We need the bottom cover of a sealed steering motor, 20,000 a year, used outdoors and hosed down. Measured up from its underside, it enters a drum bore of 174 mm, meets the drum's joint face at 6.5 mm and is held by six M4 screws from below on a 165 mm circle, the first at 30° from the connector; it also holds a 50 x 72 x 7 shaft seal round the turning hub, and supports a 79 mm aluminium tube at 9 mm that brings down much of the motor's 30 W. A bracket underneath, on two M6 screws at 23 mm behind the axis and 40 mm to each side, takes 30 N m; plugs on a ring board of 105 mm bore hang down to 5.5 mm, and inside that bore, above the bracket's screws, the ceiling is at 17.4 mm.

The cover has to seal, carry heat and pass on torque, so I die cast it in A380 and turn the fits and faces. The floor is 2.6 mm thick, with ribs up to 4.6 mm, which stay under the plugs.

The bracket's 30 N m puts 375 N on each M6 screw. Their threads are 12 mm deep, in bosses that rise to 16.5 mm inside the board's bore. About 2 mm of metal stays over each drill point, so the holes are blind and can't leak. Webs tie the bosses to the seal's ring.

A groove 1.1 mm deep in the 173.9 mm spigot takes a 1.5 mm O-ring and squeezes it 23 %. The screws pass inside that ring, so pockets 2.5 mm deep leave room for a 1 mm bonded seal and a 1.5 mm head, flush with the underside. The central ring is faced at 9 mm, where the tube stands on it and gives off its heat.

The part in CadQuery (millimetres):

```python
"""Base."""

from math import atan2, cos, degrees, hypot, radians, sin, tan
import cadquery as cq

STOCK = 0.4                     # on cast faces that are machined
IN_DRAFT = 1.3
BOSS_DRAFT = 2
CORE_DRAFT = 3
PITCH = {6: 1}
TAP_DRILL = {6: 5}
DRILL_POINT = 140
LEAD_IN, FOOT_R = 0.5, 0.8
DRUM_D = 180
JOINT_Z = 6.5
CASE_SCREWS, CASE_PCD, CASE_FIRST = 6, 165, 30
CASE_SEAT_Z = 2.5
CASE_HOLE = 4.3
GROOVE_W = 2
GROOVE_DEPTH = 1.1
GROOVE_Z = 3.7
SEAT_D = 72.02
TUBE_D, FOOT_Z = 79, 9              # its foot stands on the base, and passes the stator's heat to it
LEDGE_D = 67
BASE_D, FLOOR, BAND_R, BASE_EDGE, CASE_LUG_W = 173.9, 2.6, 83.4, 0.5, 12
LOW_SEAL_Z, LOW_SEAL_H, SEAL_RING_D = 0.5, 7, 78.4                  # DIN 3760 seal 50 x 72 x 7
RIB_W, RIB_Z, RIB_ANGLES = 2.2, 4.6, (30, 120, 180, 240, 330)
BRACKET_X, BRACKET_SPAN, BRACKET_BOSS_W, BRACKET_BOSS_Z, BRACKET_THREAD = -23, 80, 11, 16.5, 12
HEAD_POCKET_W = 8.8


def lean(height, angle):
    return height * tan(radians(angle))


def polar(r, angle):
    return r * cos(radians(angle)), r * sin(radians(angle))


def round_piece(corners):
    """A round piece from half its section, corners (r, z) or (r, z, radius)."""
    points = [c[:2] for c in corners]
    sketch = cq.Sketch().polygon(points + points[:1])
    for r, z, radius in [c for c in corners if len(c) == 3]:
        sketch = sketch.reset().vertices(cq.selectors.NearestToPointSelector((r, z, 0))).fillet(radius)
    return cq.Workplane("XZ").placeSketch(sketch.reset()).revolve(360, (0, 0, 0), (0, 1, 0))


def drilled_depth(m, thread):
    return thread + 1.6 * PITCH[m]


def tapped_hole(m, thread):
    """A blind tapped hole that runs up from the origin."""
    core, depth = TAP_DRILL[m] / 2, drilled_depth(m, thread)
    return round_piece([(0, 0), (m / 2 + 0.2, 0), (m / 2, 0.2), (m / 2, thread), (core, thread), (core, depth),
                        (0, depth + core / tan(radians(DRILL_POINT / 2)))])


def radial_slot(middle, end, angle, width, z):
    """A slot along a radius, on a plane at z that faces down."""
    plane = cq.Plane(origin=(*polar(middle, angle), z), xDir=(*polar(1, angle), 0), normal=(0, 0, -1))
    return cq.Workplane(plane).slot2D(2 * abs(end - middle) + width, width)


def footed(feature, sole, reach):
    """A boss, rib or land on a floor at the height sole, with a fillet at its foot."""
    sole -= 0.02
    return (
        cq.Workplane("XY", origin=(0, 0, sole - 1.5)).circle(DRUM_D).extrude(1.5)
        .union(feature)
        .edges().filter(lambda e: abs(e.Center().z - sole) < 0.01 and e.Length() < DRUM_D)
        .fillet(FOOT_R)
        .intersect(cq.Workplane("XY").circle(reach).extrude(2 * BRACKET_BOSS_Z))
    )


CASE_ANGLES = [CASE_FIRST + k * 360 / CASE_SCREWS for k in range(CASE_SCREWS)]
CASE_SPOTS = [polar(CASE_PCD / 2, a) for a in CASE_ANGLES]
BRACKET_SPOTS = [(BRACKET_X, side * BRACKET_SPAN / 2) for side in (1, -1)]

LOW_SEAL_TOP = LOW_SEAL_Z + LOW_SEAL_H
LUG_R = CASE_PCD / 2 - CASE_LUG_W / 2 - 0.3


def floor_features():
    root, ring = FLOOR - 1, SEAL_RING_D / 2
    rib = [(-RIB_W / 2 - 0.2, root), (RIB_W / 2 + 0.2, root), (RIB_W / 2, RIB_Z), (-RIB_W / 2, RIB_Z)]
    features = []
    # over the screw heads, and for the bracket
    for spots, d, top, draft in ((CASE_SPOTS, CASE_LUG_W, JOINT_Z + STOCK, CORE_DRAFT),
                                 (BRACKET_SPOTS, BRACKET_BOSS_W, BRACKET_BOSS_Z, IN_DRAFT)):
        for x, y in spots:
            features.append(cq.Workplane(obj=cq.Solid.makeCone(
                d / 2 + lean(top - root, draft), d / 2, top - root, cq.Vector(x, y, root))))
    # from the seal's ring to the rim
    for angle in RIB_ANGLES:
        plane = cq.Plane(origin=(*polar(ring - 1, angle), 0), xDir=(*polar(1, angle + 90), 0), normal=(*polar(1, angle), 0))
        features.append(cq.Workplane(plane).polyline(rib).close().extrude(BAND_R + 2 - ring))
    # from the bracket's bosses to the ring
    for x, y in BRACKET_SPOTS:
        r = hypot(x, y)
        web = radial_slot((r + TUBE_D / 2) / 2 - 2, r, degrees(atan2(y, x)), BRACKET_BOSS_W - 4, LOW_SEAL_TOP)
        features.append(web.extrude(LOW_SEAL_TOP - root, taper=-BOSS_DRAFT))
    return features


def base_casting():
    rim, ring, band, top = BASE_D / 2 + STOCK, SEAL_RING_D / 2, JOINT_Z + STOCK, FOOT_Z + STOCK
    casting = round_piece([(0, -STOCK), (rim + lean(band + STOCK, BOSS_DRAFT), -STOCK), (rim, band), (BAND_R, band), (BAND_R - 0.3, FLOOR, FOOT_R),
                           (ring + lean(top - FLOOR, CORE_DRAFT), FLOOR, 1.5), (ring, top), (0, top)])
    for feature in floor_features():
        casting = casting.union(footed(feature, FLOOR, BAND_R + 1.5))
    # round-nosed pockets for the screw heads, open at the rim
    for angle in CASE_ANGLES:
        pocket = radial_slot(CASE_PCD / 2 + 4, CASE_PCD / 2, angle, HEAD_POCKET_W, CASE_SEAT_Z)
        casting = casting.cut(pocket.extrude(CASE_SEAT_Z + STOCK, taper=-6))
    return casting


rim, bore, ring = BASE_D / 2, SEAT_D / 2, SEAL_RING_D / 2 + 0.2
base = base_casting()

# underside, spigot with the O-ring's groove, and joint face
floor = rim - GROOVE_DEPTH
base = base.cut(round_piece([
    (0, -1), (rim + 2, -1), (rim + 2, JOINT_Z + 1), (LUG_R, JOINT_Z + 1), (LUG_R, JOINT_Z), (rim - 0.3, JOINT_Z), (rim, JOINT_Z - 0.3), (rim, GROOVE_Z + GROOVE_W),
    (floor, GROOVE_Z + GROOVE_W), (floor, GROOVE_Z), (rim, GROOVE_Z), (rim, BASE_EDGE), (rim - BASE_EDGE, 0), (0, 0)]))

# seal bore, 72 H8, and the face under the tube's foot
base = base.cut(round_piece([
    (0, 0), (bore + LEAD_IN, 0), (bore, LEAD_IN), (bore, LOW_SEAL_TOP), (LEDGE_D / 2, LOW_SEAL_TOP), (LEDGE_D / 2, FOOT_Z), (ring, FOOT_Z), (ring, FOOT_Z + 1), (0, FOOT_Z + 1)]))

base = base.cut(cq.Workplane("XY").pushPoints(CASE_SPOTS).circle(CASE_HOLE / 2).extrude(JOINT_Z))
for x, y in BRACKET_SPOTS:
    base = base.cut(tapped_hole(6, BRACKET_THREAD).translate((x, y, 0)))

result = base
```
